Joins a linear axis's drive head to the end of its base. Datum: base end face, mid-width (y), base underside (z).

- Base: M5 threads at y ±67.5, z 9 and 27; 5 mm pins at y ±61, z 18, pitch ±0.05.
- Head on the other face, 120 wide, z 1 to 81: M6 threads at y ±26, z 18 and 53; 5 mm pins at y ±44, z 27, pitch ±0.04. All pins stand 8 proud.
- Belt 30 wide passes between z 23.9 and 57.9, pulling the head toward the base with up to 1430 N.
- Buffer studs, M6 x 10, base side: y ±36.5, z 46. When the carriage hits them, the pair of buffers takes 14 J in 5 mm and pushes the plate off the base.
- Sensor plugs, 13 x 4, pass near y -52, z 43 to 58.
- Dust strip, 88 wide, is clamped on top at z 60.5 by M3 screws at y ±36, 9 out from the base.
- M4 bonding screw on the +y edge.
- Room: 150 wide, 120 above z 43; carriage passes at z 64.5.
- 300 a year.

The belt presses this plate between head and base, so the M6 screws mainly carry the head's weight. The M5 screws must also hold the plate when the carriage hits the buffers. If the force rises evenly, it peaks at 2 x 14 / 0.005 = 5600 N. At z 46 it tilts the plate about its lower edge, z 1, with 5600 x 45 = 252 000 N mm. The upper M5 screws then take 252 000 x 26 / (2 x (26² + 8²)) = 4400 N each; in class 8.8 their proof load is 8200 N, so they hold. I mill it from 6061, 14 mm thick. That holds the pins' 8 mm and leaves 7.5 mm under the M6 heads.

The M6 heads are sunk in the base side: the head is screwed on first, and the plate then lies flat on the base. The M5 heads are sunk from outside, at y ±67.5, where their counterbores clear the 120 mm head by 2.5 mm.

Two round holes per pin pair would jam on the pitch error. So the +y pin gets a round 5 H7 hole and the -y pin a slot 6 x 5.06, lying along the line between them.

One window, 37 x 36, passes both belt strands with about 1 mm above and below. It leaves a 1.5 mm web under the strip's seat. A second window, 9.5 x 17, takes the plugs on edge. The bonding thread stops 7 mm deep, short of the pin hole.

The model, in CadQuery:

```python
"""Drive plate."""

import cadquery as cq


def grid(us, vs):
    return [(u, v) for v in vs for u in us]


def both(size):
    return (-size, size)


PITCH = {3: 0.5, 4: 0.7}
CORE = {3: 2.5, 4: 3.3}
CLEAR = {5: 5.5, 6: 6.6}
RUN_OUT = 3  # pitches drilled beyond a blind thread
COUNTERBORE = {5: (10, 5.5), 6: (11, 6.5)}
DOWEL_D = 5
DOWEL_SLOT = (6, 5.06)
BASE_W = 150
SHOULDER = 43
UPPER_W = 120  # above the shoulder
FOOT_CHAMFER, SHOULDER_CHAMFER = 1, 1.5
BOLT_Y = 67.5
END_SCREWS = grid(both(BOLT_Y), (9, 27))
END_DOWEL_HOLE, END_DOWEL_SLOT = (61, 18), (-61, 18)
STRIP_SEAT = 60.5
SEAT_W = 94
STRIP_SCREW_X = 9
STRIP_SCREW_Y = 36
STRIP_THREAD = 6.2
DRIVE_PLATE_T = 14
PLATE_Z = (1, 64)
POSTS = grid(both(36.5), [46])
EARTH_SCREW = (-DRIVE_PLATE_T / 2, 18)  # for the machine's bonding lead, on the far edge
EARTH_THREAD = 7  # stops short of the dowel hole
DRIVE_Z = 41
BELT_WINDOW = (37, 36, 4.2)  # width, height and corner in the plate
HOUSING_SCREWS = grid(both(26), (DRIVE_Z - 23, DRIVE_Z + 12))
HOUSING_DOWEL_HOLE, HOUSING_DOWEL_SLOT = (44, DRIVE_Z - 14), (-44, DRIVE_Z - 14)  # in the drive plate
LEAD_WINDOW = (-57, -47.5, 42, 59, 3.2)  # in the drive plate; the sensors' plugs pass it


def tapped(size, depth):
    """Sizes for cboreHole of a blind metric thread at its major diameter, over the rest of its core hole."""
    return CORE[size], size, depth, depth + RUN_OUT * PITCH[size]


def window(width, height, radius):
    return cq.Sketch().rect(width, height).vertices().fillet(radius)


half = [
    (BASE_W / 2 - FOOT_CHAMFER, PLATE_Z[0]), (BASE_W / 2, PLATE_Z[0] + FOOT_CHAMFER),
    (BASE_W / 2, SHOULDER - SHOULDER_CHAMFER), (BASE_W / 2 - SHOULDER_CHAMFER, SHOULDER),
    (UPPER_W / 2, SHOULDER), (UPPER_W / 2, PLATE_Z[1]), (SEAT_W / 2, PLATE_Z[1]), (SEAT_W / 2, STRIP_SEAT)]
outline = [*half, *[(-y, z) for y, z in reversed(half)]]

# x = 0 lies against the base
inner = cq.Workplane("YZ")
outer = cq.Workplane(cq.Plane(origin=(-DRIVE_PLATE_T, 0, 0), xDir=(0, -1, 0), normal=(-1, 0, 0)))
strip_seat = cq.Workplane("XY", origin=(0, 0, STRIP_SEAT))
far_edge = cq.Workplane("ZX", origin=(0, BASE_W / 2, 0))

# The plate with its holes for base, buffers and strip
plate = (
    cq.Workplane("YZ").polyline(outline).close().extrude(-DRIVE_PLATE_T)
    .copyWorkplane(outer).pushPoints(END_SCREWS).cboreHole(CLEAR[5], *COUNTERBORE[5])
    .copyWorkplane(inner).pushPoints([END_DOWEL_HOLE, HOUSING_DOWEL_HOLE]).hole(DOWEL_D)
    .copyWorkplane(inner).pushPoints([END_DOWEL_SLOT, HOUSING_DOWEL_SLOT])
    .slot2D(*DOWEL_SLOT).cutBlind(-DRIVE_PLATE_T)
    .copyWorkplane(inner).pushPoints(POSTS).hole(6)
    .copyWorkplane(strip_seat).pushPoints(grid([-STRIP_SCREW_X], both(STRIP_SCREW_Y)))
    .cboreHole(*tapped(3, STRIP_THREAD))
)

# Windows for the belt and the leads
y0, y1, z0, z1, corner = LEAD_WINDOW
plate = (
    plate.copyWorkplane(inner).pushPoints([(0, DRIVE_Z)])
    .placeSketch(window(*BELT_WINDOW)).cutBlind(-DRIVE_PLATE_T)
    .copyWorkplane(inner).pushPoints([((y0 + y1) / 2, (z0 + z1) / 2)])
    .placeSketch(window(y1 - y0, z1 - z0, corner)).cutBlind(-DRIVE_PLATE_T)
)

# Screws of the housing and the bonding lead
plate = (
    plate.copyWorkplane(inner).pushPoints(HOUSING_SCREWS).cboreHole(CLEAR[6], *COUNTERBORE[6])
    .copyWorkplane(far_edge).pushPoints([(EARTH_SCREW[1], EARTH_SCREW[0])])
    .cboreHole(*tapped(4, EARTH_THREAD))
)

result = plate
```
